- Braces one of the two hangers that carry the rear axle of a ride-on floor scrubber.
- The hanger is a U of 5 mm steel, 42 mm deep across the machine. It is 125 mm long outside, with bottom corners of 11 mm outside radius.
- Datum: the middle of the hanger's underside. The chassis plate's underside lies 99 mm above it. The plate is 5 mm thick and may be slotted.
- A battery tray lies flat on the chassis plate.
- The wheel's axle lies 26 mm below the datum. A threshold knocks it fore and aft with 2,600 N, twice the laden wheel's load.
- Two axle nuts on the hanger's floor are reached from the machine's outer side, which must stay open.
- Wet floors, detergent.
- 1,000 a year.

Left alone, the hanger's two legs bend like a portal. Each sees 2,600 × 99 / 4 = 64 N m on a section of 42 × 5 mm, or 368 MPa, which is beyond the yield of S355.

A flat plate across the inner side takes the same knock in shear: 2,600 / (125 × 5) = 4 MPa. The outer side stays open for the spanner.

The web is laser-cut from 5 mm S355 and follows the hanger's outline, 125 × 99 mm with 11 mm corners, so a weld can run along its edge. One tab, 20 mm long, stands in a slot in the chassis plate and places the web for welding. It is 4.5 mm high in a 5 mm plate, so it ends below the face on which the battery tray lies. Powder coat follows after welding.

The part in OpenSCAD (millimetres):

```openscad
// Hanger web. The origin is level with the brief's datum but 23.5 mm inboard of it, in the middle of the web's thickness; z is up.

$fn = 96;

PLATE = 5;
PLATE_BEND = 6;
TAB = 20;
TAB_HIGH = 4.5;
CHASSIS_Z = 240;
HANGER_Z = 141;
HANGER_LEG = 60;

eps = 0.01;

high = CHASSIS_Z - HANGER_Z;
half = HANGER_LEG + PLATE / 2;

// A plate's profile with its two lower corners rounded.
module outline(half, high, radius) {
    hull() {
        for (side = [-1, 1])
            translate([side * (half - radius), radius])
                circle(r = radius);
        translate([-half, radius])
            square([2 * half, high - radius]);
    }
}

// A tab that stands up from a plate's edge at z.
module tab(z) {
    translate([-TAB / 2, z - eps])
        square([TAB, TAB_HIGH + eps]);
}

// takes the wheels' fore-and-aft knocks in shear
module web() {
    rotate([90, 0, 0])
        linear_extrude(height = PLATE, center = true)
            union() {
                outline(half, high, PLATE_BEND + PLATE);
                tab(high);
            }
}

web();
```
